In the belt tensioner of a cleaning robot, an M10 bolt clamps the idler axle, and needs a nut that travels with it inside a closed guide. The guide's pocket is 52 mm long, 30.4 wide and 14 deep, with 3 mm corner radii; the bolt comes through its floor on the centre line, and reaches 11 mm in. Measured from one end of the pocket, the bolt's axis travels from 13 to 39 mm. An M5 adjusting screw enters through that end, parallel to the travel, 10 mm beside the bolt's axis and 6 mm from the floor. It reaches 38 mm into the pocket, and must pull the nut towards that end. The bolt is loosened and tightened again at every belt adjustment, outdoors and in the wet. We need 400 a year.

The piece must not turn when the bolt is tightened, must slide, and must take a second thread across the first. A plain block does all three. It is sawn from 303 stainless flat bar, drilled and tapped, since its threads are used again and again in the wet. The bolt and the adjusting screw are stainless too, and stainless threads can seize on each other. Both get medium thread locker, which lubricates them as they are turned in, and then keeps them from shaking loose. At every belt adjustment they are taken out one at a time, with the belt slack, brushed clean and given fresh locker.

- Width 30 mm leaves 0.4 mm of play in the pocket, so the side walls stop it turning.
- Length 20 mm keeps it 3 mm from both ends of the pocket at full travel, clear of the corner radii. At the far end the M5 screw still has 38 − 29 = 9 mm of thread.
- Thickness 12 mm gives the M10 bolt its full 11 mm of reach, and leaves 2 mm of the pocket's depth free.
- The M5 thread runs through at mid-thickness, 10 mm off centre. That leaves 2.5 mm of metal between the two threads, and 2.5 mm to the outside.

The part in CadQuery (millimetres):

```python
"""Axle slider. Tapped M10 for the axle bolt, and M5 across for the screw that tensions the belt's inner edge."""

import cadquery as cq

SLIDER, PULL_UP = (20, 30, 12), 10  # the axle bolt's nut, which a screw beside the bolt pulls back

slider = cq.Workplane("XY").box(*SLIDER).faces(">Z").workplane().hole(10)
slider = slider.cut(
    cq.Workplane("YZ", origin=(0, PULL_UP, 0)).circle(5 / 2).extrude(SLIDER[0], both=True)
)

result = slider
```
